Lower half of a floor robot's drive gearbox. Datum: spindle axis, z = 0 at the split with the cover.

It carries 2 mm steel shafts: a turning spindle at (0, 0), passing through; a fixed pin at (−13.9, 0); turning lay shafts at (12.3, ±6.45). The last three end at z = −9.7. Their gears are 21.8, 19 and 8.2 mm across. Pin and lay gears start at z = −5.8, the spindle's collar at −6.6.

A motor, 20.1 mm across, 15.1 over its flats and 25 long, lies along y in the split at x = −25.4, front face at y = −13.3. Its 6.2 mm worm ends at y = 4.5. Its front boss is 6.1 mm across and 1.6 high, its rear boss 10 across and 2.3 high, with a terminal at each side, 13.3 mm apart. It needs cooling and a way out for wires.

The case stands on a 1.6 mm roof, top at −9, with a 7.2 mm hole under the spindle and 4.8 mm holes under the other shafts. A turning neck fills the 7.2 mm hole up to −10.1. Bosses for 2.3 mm screws end at −1.4, at (−16, 17.2), (22.6, 0) and (−10, −23).

Stall puts up to 33 N on the spindle's lower bearing. Greased; 200,000 yearly.

Three turning steel shafts need bearings, so I mould the case in acetal and let them run in it directly. At stall up to 33 N falls on the spindle's lower bore, 2.9 mm long with 0.3 mm of lead-in: 33 / (2 × 2.6) = 6.3 N/mm², which greased acetal carries at this low speed.

The pin and lay shafts stand in blind bores 3.7 mm deep. Nothing falls out or leaks there, so the box can be filled and greased on the bench. That depth does not fit above the roof, so three 4.4 mm bosses reach down into its 4.8 mm holes. A 7.1 mm pilot in the 7.2 mm hole centres the case on the spindle. Turning shafts get 2.2 mm bores; the fixed pin is pressed into 1.94.

The gear room is 48 × 23.8 mm at the split, about 1 mm clear of the gears. The motor lies in a half-cradle that grips its flats, with a window for heat and one for its terminals. Ears 1.4 mm thick take the three screws, and two pegs and two screw bosses locate and hold the cover. All of it draws straight up and down.

The model, in CadQuery:

```python
"""Gearbox case. The gear pin and the lay shafts stand in blind bores, so that it can be filled and closed on the bench."""

import math
import cadquery as cq

DRAFT, FINE_DRAFT = 1, 0.6
WALL, PART_WALL = 1.6, 1.4  # large mouldings; small ones
PRESS, PLAY, LEAD_IN = 0.06, 0.2, 0.3  # on a diameter: pressed, running; chamfer at a bore
SHAFT_D = 2
COLLAR_L = 1
BOSS_D, PILOT_D, CLEAR_D = 4.8, 1.8, 2.6  # for thread-forming screws 2.3
WELL_Z = 29.6
NECK_D = 7
MODULE = 0.5
WORM_D, WHEEL_TEETH, PINION_TEETH, SPINDLE_TEETH, PULLEY_TEETH = 5, 36, 14, 42, 26
CLOSER = PLAY / 2  # the spur gears' bores stand closer by this, as the load pushes their shafts apart
SPUR_CENTRES = MODULE * (PINION_TEETH + SPINDLE_TEETH) / 2 - CLOSER
LAY_Y = (MODULE * PULLEY_TEETH - CLOSER) / 2
LAY_X = math.sqrt(SPUR_CENTRES**2 - LAY_Y**2)
WORM_X = -SPUR_CENTRES - (MODULE * WHEEL_TEETH + WORM_D) / 2
FLOAT = 0.3
CASE_DEEP = 7.6
GEAR_ROOM = (-30.5, 17.5, 11.9)
SPLIT_Z = WELL_Z + WALL + PART_WALL + CASE_DEEP
BEARING_D = 4.4
BEARING_H = 1.6
BEARING_FOOT_Z = WELL_Z + 0.1
SHAFT_Z = BEARING_FOOT_Z + 0.8
GEAR_Z = SPLIT_Z - CASE_DEEP + BEARING_H + PLAY
SPINDLE_GEAR_Z = GEAR_Z + PLAY
PIN_AT, LAY_AT = (-SPUR_CENTRES, 0), [(LAY_X, LAY_Y), (LAY_X, -LAY_Y)]
GEARBOX_SCREWS, COVER_SCREWS = [(-16, 17.2), (22.6, 0), (-10, -23)], [(-25, 17.2), (6, -17.2)]  # to the chassis; cover to case
GEARBOX_PEGS = [(-10.5, 15.6), (21.2, 5.5)]
MOTOR_D = 20.1
MOTOR_L = 25
MOTOR_BOSS_D = 6.1
MOTOR_REAR_BOSS = (10, 2.3)
MOTOR_Y = -GEAR_ROOM[2] - PART_WALL


def polar(r, angle, centre=(0, 0)):
    return centre[0] + r * math.cos(math.radians(angle)), centre[1] + r * math.sin(math.radians(angle))


def lean(height, angle=DRAFT):
    """How far a drafted wall leans over its height."""
    return abs(height) * math.tan(math.radians(angle))


def turn(profile, at=(0, 0)):
    """Revolves (radius, z) points about the upright through at."""
    return cq.Workplane("XZ", origin=(*at, 0)).polyline(profile).close().revolve(360, (0, 0, 0), (0, 1, 0))


def prism(at, length, width, wide_z, narrow_z, radius=0, draft=DRAFT):
    """Extrudes a rectangle, with round corners if it has a radius, from wide_z to narrow_z, up or down, narrowing by the draft."""
    outline = cq.Sketch().rect(length, width)
    if radius:
        outline = outline.vertices().fillet(radius)
    return cq.Workplane("XY", origin=(*at, wide_z)).placeSketch(outline).extrude(narrow_z - wide_z, taper=draft)


def post(at, d, root_z, tip_z, draft=FINE_DRAFT):
    """A drafted round post, d across at its tip."""
    return turn([(0, root_z), (d / 2 + lean(tip_z - root_z, draft), root_z), (d / 2, tip_z), (0, tip_z)], at)


def bore(at, d, mouth_z, end_z, lead=LEAD_IN):
    """A plain hole with a lead-in at its mouth."""
    way = math.copysign(1, end_z - mouth_z)
    return turn([(0, mouth_z), (d / 2 + lead, mouth_z), (d / 2, mouth_z + way * lead), (d / 2, end_z), (0, end_z)], at)


def motor_bay(grow):
    """Half of the cradle for the 130 motor's can and flats."""
    long = MOTOR_L + 0.3
    middle = (WORM_X, MOTOR_Y - long / 2)
    can = cq.Workplane("XZ", origin=(*middle, 0)).circle(MOTOR_D / 2 + 0.1 + grow).extrude(long, both=True)
    return prism(middle, 2 * MOTOR_D, long + 2 * grow, 0, -CASE_DEEP - grow, draft=FINE_DRAFT).intersect(can)


def ear(start, end, width):
    """A flat lug with its round ends about start and end."""
    dx, dy = end[0] - start[0], end[1] - start[1]
    return (
        cq.Workplane("XY", origin=(start[0] + dx / 2, start[1] + dy / 2, 0))
        .slot2D(math.hypot(dx, dy) + width, width, math.degrees(math.atan2(dy, dx)))
        .extrude(-PART_WALL)
    )


floor, under = -CASE_DEEP, -CASE_DEEP - PART_WALL
seat = SPINDLE_GEAR_Z - COLLAR_L - FLOAT - SPLIT_Z
rear, front, half = GEAR_ROOM
middle = ((rear + front) / 2, 0)

case = prism(middle, front - rear + 2 * PART_WALL, 2 * (half + PART_WALL), 0, under, 3 + PART_WALL)
case = case.union(motor_bay(PART_WALL))

# ears
for screw, root in zip(GEARBOX_SCREWS + COVER_SCREWS, (-90, 180, 180, -90, 90)):
    case = case.union(ear(screw, polar(4, root, screw), 6.6))
for screw, peg, root in zip(GEARBOX_SCREWS, GEARBOX_PEGS, (-90, 180)):
    case = case.union(ear(peg, polar(3, root, peg), 5))
    case = case.union(ear(screw, peg, 5))

case = case.cut(prism(middle, front - rear, 2 * half, 0, floor, 3))
case = case.cut(motor_bay(0))
terminal_window = prism((WORM_X, MOTOR_Y - MOTOR_L - 1), 16, 4, 0, -MOTOR_REAR_BOSS[0] / 2 - PLAY, draft=3)
case = case.cut(terminal_window)
case = case.cut(prism((WORM_X, MOTOR_Y - MOTOR_L / 2), 9, 15, under, 0, 1.5))  # lets the motor's heat out
motor_boss = cq.Workplane("XZ", origin=(WORM_X, MOTOR_Y + 1, 0)).circle(MOTOR_BOSS_D / 2 + 0.05).extrude(2, both=True)
case = case.cut(motor_boss)
case = case.cut(cq.Workplane("XY").pushPoints(GEARBOX_SCREWS).circle(CLEAR_D / 2).extrude(-PART_WALL))

r, pilot = NECK_D / 2 + 0.05, under - 0.8  # pilot in the roof's hole
case = case.union(turn([(0, under), (r, under), (r, pilot + LEAD_IN), (r - LEAD_IN, pilot), (0, pilot)]))
case = case.union(post((0, 0), BEARING_D, floor, seat))
case = case.cut(bore((0, 0), SHAFT_D + PLAY, seat, pilot))
for at, fit in [(PIN_AT, -PRESS)] + [(at, PLAY) for at in LAY_AT]:
    case = case.union(post(at, BEARING_D, floor, floor + BEARING_H))
    case = case.union(post(at, BEARING_D, under, BEARING_FOOT_Z - SPLIT_Z))
    case = case.cut(bore(at, SHAFT_D + fit, floor + BEARING_H, SHAFT_Z - SPLIT_Z))
for at in GEARBOX_PEGS:
    case = case.union(turn([(0, 0), (1, 0), (1, 1.3), (0.7, 1.6), (0, 1.6)], at))
for at in COVER_SCREWS:
    case = case.union(post(at, BOSS_D, -PART_WALL, floor))
    case = case.cut(bore(at, PILOT_D, 0, floor))

result = case
```
